- 5,000 a year: the piece that holds a battery holder behind a toy's circuit board. Positions are seen from behind, in mm: x from the centre line, z from the table.
- Board: flat rear, with holes for M3 countersunk screws at (±14.3, 40.3).
- Holder: flat floor, 24.5 wide, 52 high, centred at (0, 40.3). Its M2.5 screws at (−5.75, 52.3) and (5.75, 28.3) reach 3.55 past the floor.
- Motors on the board: 10 across, 3.5 high, at (±13, 21), with tails 3.4 wide running inward. Children must not pick them off.
- Chip and clipped leads, lower than the motors: 16 × 15 about (0, 40.3).
- Hexagon posts, 5.5 across flats, two flats upright, at (0, 71.5) and (±26.9, 17.2). They must not turn under 0.05 N m.
- The board must hide it; the board's edge runs 3 outside the foot posts' centres.

Everything here lies in one plane, so a flat plate does it, routed from sheet without tooling. A 2 mm cutter reaches the tightest inner corners, 1 mm in radius. A laser won't do: ABS melts under it and gives off hydrogen cyanide. ABS bears the threads and countersinks that the screws need.

The motors set the thickness: 3.5 mm plus 0.5 mm of clearance gives 4 mm. The holder's screws then end 0.45 mm short of the board. The M3 heads sink into 6.4 mm countersinks, because the holder's floor passes over their inner edges.

Each motor sits in a 10.6 mm pocket with at least 2.5 mm of wall outside it, and the holder closes the pocket's inner part. A 5.4 mm slot between the pockets takes the tails. An 18 × 16 mm window clears the chip and leads.

A closed ring round a foot post would show past the board's edge, so I use open forks. A 5.8 mm slot lets a post turn about 6° before its corners catch, 2.6 mm apart. Each prong then takes 50 / 2.6 = 19 N. At 3.2 mm from its root, 2.4 mm wide, that is 16 MPa, which ABS bears.

The model, in FreeCAD:

```python
"""Carrier, drawn flat: x and y are the brief's x and z, and z runs back from the board's rear face."""

import math
import FreeCAD as App
import Part
from FreeCAD import Vector

SIDES = (-1, 1)  # left and right, seen from behind
BROW_Z, FOOT_X, FOOT_Z = 71.5, 26.9, 17.2
SHOULDER_X, SHOULDER_Z = 14.3, 40.3
SHOULDERS = [(side * SHOULDER_X, SHOULDER_Z) for side in SIDES]
PLATE_HOLE = 3.4
M2_5 = 2.5
MOTOR_AT = (13, 21)
CELL_PITCH = 11.5
HOLDER_HOLE_X = 12
HOLDER_HOLES = [(end * HOLDER_HOLE_X, end * CELL_PITCH / 2) for end in SIDES]
CARRIER_T, CARRIER_SINK = 4, 6.4
FORK_W, FORK_SLOT, FORK_REACH, FORK_BACK, FORK_TURN = 10.6, 5.8, 2.2, 3.4, 30  # a fork takes each standoff by two flats
FORK_TIP_R, FORK_ROOT_R = 0.5, 1.5
CARRIER_FLANK = [(FORK_W / 2, 67, 4), (2.5, 64, 4), (2.5, 56, 2), (9.5, 56, 4), (21.5, SHOULDER_Z, 8), (12.5, 30, 1.5), (20.3, 27, 6), (21.3, 20, 1)]  # (x, height, radius)
CARRIER_SOLE = [(25, 10, 3), (20, 13.2, 4)]
WINDOW_W, WINDOW_H, WINDOW_R = 18, 16, 2  # for the chip and the clipped leads
POCKET_D, TAIL_SLOT, POCKET_R = 10.6, 5.4, 1
CARRIER_TAPS = [(y, SHOULDER_Z - x) for x, y in HOLDER_HOLES]


def both_halves(corners):
    return corners + [(-x, z, r) for x, z, r in reversed(corners)]


def beside(at, turn, x, y):
    """The point (x, y) of something that sits at that place and turn."""
    c, s = math.cos(math.radians(turn)), math.sin(math.radians(turn))
    return at[0] + x * c - y * s, at[1] + x * s + y * c


def fork(at, turn):
    """The corners of a fork that opens that way round a standoff, clockwise."""
    prong = [(FORK_REACH, FORK_W / 2, FORK_TIP_R), (FORK_REACH, FORK_SLOT / 2, FORK_TIP_R), (-FORK_BACK, FORK_SLOT / 2, FORK_ROOT_R)]
    return [(*beside(at, turn, x, y), r) for x, y, r in prong + [(x, -y, r) for x, y, r in reversed(prong)]]


def rounded_plate(corners):
    """A plate as thick as the carrier, with a radius at each (x, height, radius) corner."""
    points = [Vector(x, z, 0) for x, z, _ in corners]
    arcs = []
    for i, (_, _, r) in enumerate(corners):
        point = points[i]
        back = (points[i - 1] - point).normalize()
        ahead = (points[(i + 1) % len(points)] - point).normalize()
        inward = (back + ahead).normalize()
        half = back.getAngle(ahead) / 2
        reach = r / math.tan(half)
        middle = point + inward * (r / math.sin(half) - r)
        arcs.append((point + back * reach, middle, point + ahead * reach))
    edges = []
    for i, arc in enumerate(arcs):
        edges.append(Part.Arc(*arc).toShape())
        edges.append(Part.LineSegment(arc[2], arcs[(i + 1) % len(arcs)][0]).toShape())
    return Part.Face(Part.Wire(edges)).extrude(Vector(0, 0, CARRIER_T))


corners = both_halves(fork((0, BROW_Z), 90)[3:] + CARRIER_FLANK + fork((FOOT_X, FOOT_Z), FORK_TURN) + CARRIER_SOLE)
carrier = rounded_plate(corners)
window = rounded_plate(both_halves([(WINDOW_W / 2, SHOULDER_Z + end * WINDOW_H / 2, WINDOW_R) for end in SIDES]))

# one for each motor, and a slot between them for the tails
slot = Part.makeBox(2 * MOTOR_AT[0], TAIL_SLOT, CARRIER_T, Vector(-MOTOR_AT[0], MOTOR_AT[1] - TAIL_SLOT / 2, 0))
left_pocket = Part.makeCylinder(POCKET_D / 2, CARRIER_T, Vector(-MOTOR_AT[0], MOTOR_AT[1], 0))
right_pocket = left_pocket.rotated(Vector(0, MOTOR_AT[1], 0), Vector(0, 0, 1), 180)
pockets = slot.multiFuse([left_pocket, right_pocket]).removeSplitter()
pocket_corners = [
    e for e in pockets.Edges
    if abs(e.BoundBox.ZLength - CARRIER_T) < 0.01 and abs(e.CenterOfMass.x) < MOTOR_AT[0]
]
pockets = pockets.makeFillet(POCKET_R, pocket_corners)

holes = []
sink_depth = (CARRIER_SINK - PLATE_HOLE) / 2  # a 90 degree countersink
for x, z in SHOULDERS:
    holes.append(Part.makeCylinder(PLATE_HOLE / 2, CARRIER_T + 2, Vector(x, z, -1)))
    holes.append(Part.makeCone(PLATE_HOLE / 2, CARRIER_SINK / 2, sink_depth, Vector(x, z, CARRIER_T - sink_depth)))
for x, z in CARRIER_TAPS:
    holes.append(Part.makeCylinder(M2_5 / 2, CARRIER_T + 2, Vector(x, z, -1)))  # tapped M2.5

carrier = carrier.cut(window).cut(pockets)
for hole in holes:
    carrier = carrier.cut(hole)

result = carrier.removeSplitter()
Part.show(result)
```
